- First gear of a robot's forearm roll drive, on the motor's shaft.
- Distances x run along the shaft; the motor's mounting face is at 90.
- Motor shaft: 14 mm, from a shoulder at 96 to its end at 115, with a 5 mm key and an M4 tap in the end.
- Mate: a wheel of 96 teeth, module 1, 20°, profile shift -0.4, face from 138 to 150, centre distance 54 mm.
- Ratio wanted: 8 to 1.
- Surrounding bore: 28 mm up to x = 135, 24 mm beyond.
- Torque 2.7 N m at peak, speed 3,300 rpm, both directions, in grease.
- Tooth flanks cannot be ground.
- 1,500 a year.

An 8 to 1 ratio needs 12 teeth. Their root circle is only 10.3 mm, so the 14 mm shaft cannot pass through them. The teeth therefore sit beyond the shaft's end, on one piece with a 24 mm hub that takes the shaft.

Between hub and teeth is a 10 mm neck. It is slimmer than the root circle, so a small hob, up to about 32 mm across, can run out there. Peak torque puts 2.7 / 0.006 = 450 N on the teeth. Bending at the hub's end of the neck is about 100 MPa.

A profile shift of +0.4 avoids undercut, which would start below 0.30, and balances the wheel's shift. The teeth are 14 mm wide and overlap the wheel by 1 mm at each end.

The steel is 16MnCr5, with carburised teeth and a ground bore. The keyway ends in a cross hole, where the slotting tool runs out. A 4.5 mm hole right through takes the M4 end screw.

The model, in build123d:

```python
"""J4 pinion. The shaft lies along z here, so the distances x along the shaft are z in this program."""

import math
from collections import namedtuple
from build123d import *

UP = (0, 0, 1)
DOWN = (0, 0, -1)
REAR = (-1, 0, 0)
Holes = namedtuple("Holes", "points way d depth thread sink through reamed", defaults=(0, None, False, False))
Gear = namedtuple("Gear", "module teeth shift start end backlash")
Motor = namedtuple("Motor", "frame corner flange pilot circle screw shaft shoulder reach key stator brake cap cap_d plug")


def polar(radius, angle, centre=(0, 0)):
    return centre[0] + radius * math.cos(math.radians(angle)), centre[1] + radius * math.sin(math.radians(angle))


def corners(u0, u1, v0, v1, *radius):
    return [(u0, v0, *radius), (u1, v0, *radius), (u1, v1, *radius), (u0, v1, *radius)]


TAP_DRILL = {3: 2.5, 4: 3.3, 5: 4.2, 6: 5.0, 8: 6.8, 10: 8.5, 12: 10.2, 16: 14.0}
CLEAR = {3: 3.4, 4: 4.5, 5: 5.5, 6: 6.6, 8: 9, 10: 11, 12: 13.5, 16: 18, 20: 22}
HUB_KEYWAY = {3: 1.4, 5: 2.3, 6: 2.8, 8: 3.3}  # DIN 6885: depth in the hub, by the key's width
LEAD_IN = 0.5
MIDDLE_LASH = 0.06
SMALL = Motor(86, 9, 10, 80, 100, 6, 14, 6, 25, 5, 100, 32, 34, 66, 20)  # J4
END_SCREW = {24: 8, 19: 6, 14: 4, 9: 3}  # by the shaft's diameter
J4_PINION = Gear(1, 12, 0.4, 137, 151, MIDDLE_LASH)
J4_MOTOR_X = 90
J4_PINION_BLANK = [(7, 96), (12, 96), (12, 124), (5, 124), (5, 137), (7.4, 137), (7.4, 151), (0, 151), (0, 119), (7, 119)]
J4_PINION_HOLE = Holes([(0, 0, J4_PINION.end)], DOWN, CLEAR[END_SCREW[SMALL.shaft]], 35, through=True)
CHIP_HOLE = Holes([(12, 0, J4_MOTOR_X + SMALL.reach)], REAR, 6, 6)  # the keyway runs out in it


def level(z):
    return Plane.XY.offset(z)


def at(point, way, turn=0):
    """The place whose z runs from point along way."""
    return Plane(point, (0, 1, 0) if way[0] else (1, 0, 0), way).location * Rot(0, 0, turn)


def outline(points, plane=Plane.XY):
    """A closed sketch through (u, v) corners; a third number rounds that corner."""
    flat = [p[:2] for p in points]
    if sum(a[0] * b[1] - a[1] * b[0] for a, b in zip(flat, flat[1:] + flat[:1])) < 0:
        flat.reverse()
    with BuildSketch(plane) as sketch:
        Polygon(*flat, align=None)
        for u, v, radius in (p for p in points if len(p) > 2):
            fillet(sketch.vertices().sort_by_distance((u, v, 0))[0], radius)
    return sketch.sketch


def broken(profile, size=LEAD_IN):
    """A turned outline with its square outside edges chamfered."""
    hand = sum(a[0] * b[1] - a[1] * b[0] for a, b in zip(profile, profile[1:] + profile[:1]))
    out = []
    for a, p, b in zip(profile[-1:] + profile, profile, profile[1:] + profile[:1]):
        before, after = Vector(*p) - Vector(*a), Vector(*b) - Vector(*p)
        if p[0] and before.cross(after).Z * hand > 0 and abs(before.dot(after)) < 1e-6 and min(before.length, after.length) > 2 * size:
            out += [tuple(Vector(*p) + way.normalized() * size)[:2] for way in (-before, after)]
        else:
            out.append(p)
    return out


def turn(profile, place=Location(), mode=Mode.ADD):
    """Revolves an outline (radius, height) about the z of a place."""
    revolve(outline(profile, Plane(place * Plane.XZ.location)), Axis.Z.located(place), mode=mode)


def turned(profile):
    with BuildPart() as body:
        turn(profile)
    return body.part


def drill(*patterns):
    """Cuts patterns of plain, sunk, reamed or tapped holes."""
    cutters = []
    for holes in patterns:
        radius = holes.d / 2
        core = TAP_DRILL[holes.d] / 2 if 0 < holes.thread < holes.depth else radius
        profile = [(0, -1), (radius, -1)]
        if holes.sink:
            rim, floor = holes.sink[0] / 2, holes.sink[1]
            profile = [(0, -1), (rim, -1), (rim, floor), (radius, floor or rim - radius)]
        if core < radius:
            profile += [(radius, holes.thread), (core, holes.thread)]
        end = holes.depth + holes.through
        cutter = turned([*profile, (core, end), (0, end + core * math.tan(math.radians(20)) * (not holes.through))])
        cutters += [at(point, holes.way, 7) * cutter for point in holes.points]
    add(cutters, mode=Mode.SUBTRACT, clean=False)


def cut(sketch, amount, **options):
    extrude(sketch, amount, mode=Mode.SUBTRACT, **options)


def keyway(shaft, width, start, end):
    cut(outline(corners(0, shaft / 2 + HUB_KEYWAY[width], -width / 2, width / 2), level(start)), end - start)


def tooth_gap(module, teeth, shift, backlash):
    """One flank of the gap between two involute teeth of 20 degrees, from root to past the tip, with the gap on +x."""
    pitch, pressure = module * teeth / 2, math.radians(20)
    base, root, tip = pitch * math.cos(pressure), pitch - module * (1.25 - shift), pitch + module * (1.1 + shift)
    start = max(base, root + 0.25 * module)

    def half(radius):
        roll = math.acos(base / radius)
        return math.degrees((module * (math.pi / 2 - 2 * shift * math.tan(pressure)) + backlash) / 2 / pitch + math.tan(roll) - roll - math.tan(pressure) + pressure)

    return [polar(root, half(start) - math.degrees(0.14 * module / root)), *(polar(r, half(r)) for r in (start, (start + tip) / 2, tip))]


def hob(gear):
    """Cuts spur teeth; one tooth stands on +x."""
    flank, step = tooth_gap(*gear[:3], gear.backlash), 360 / gear.teeth
    gap = [Vector(x, hand * y, gear.start) for hand in (-1, 1) for x, y in flank[::hand]]
    gaps = [[p.rotate(Axis.Z, (k + 0.5) * step) for p in gap] for k in range(gear.teeth)]
    edges = []
    for p, following in zip(gaps, gaps[1:] + gaps[:1]):
        edges += [Edge.make_three_point_arc(*p[:3]), *(Edge.make_line(p[k], p[k + 1]) for k in (2, 3, 4)), Edge.make_three_point_arc(*p[5:]), Edge.make_line(p[7], following[0])]
    cut(Face(Wire.make_circle(flank[-1][0] + 1, level(gear.start)), [Wire(edges)]), gear.end - gear.start, dir=UP, clean=False)


with BuildPart() as pinion:
    turn(broken(J4_PINION_BLANK))
    keyway(SMALL.shaft, SMALL.key, J4_PINION_BLANK[0][1], CHIP_HOLE.points[0][2])
    drill(J4_PINION_HOLE, CHIP_HOLE)
    hob(J4_PINION)

result = pinion.part
```
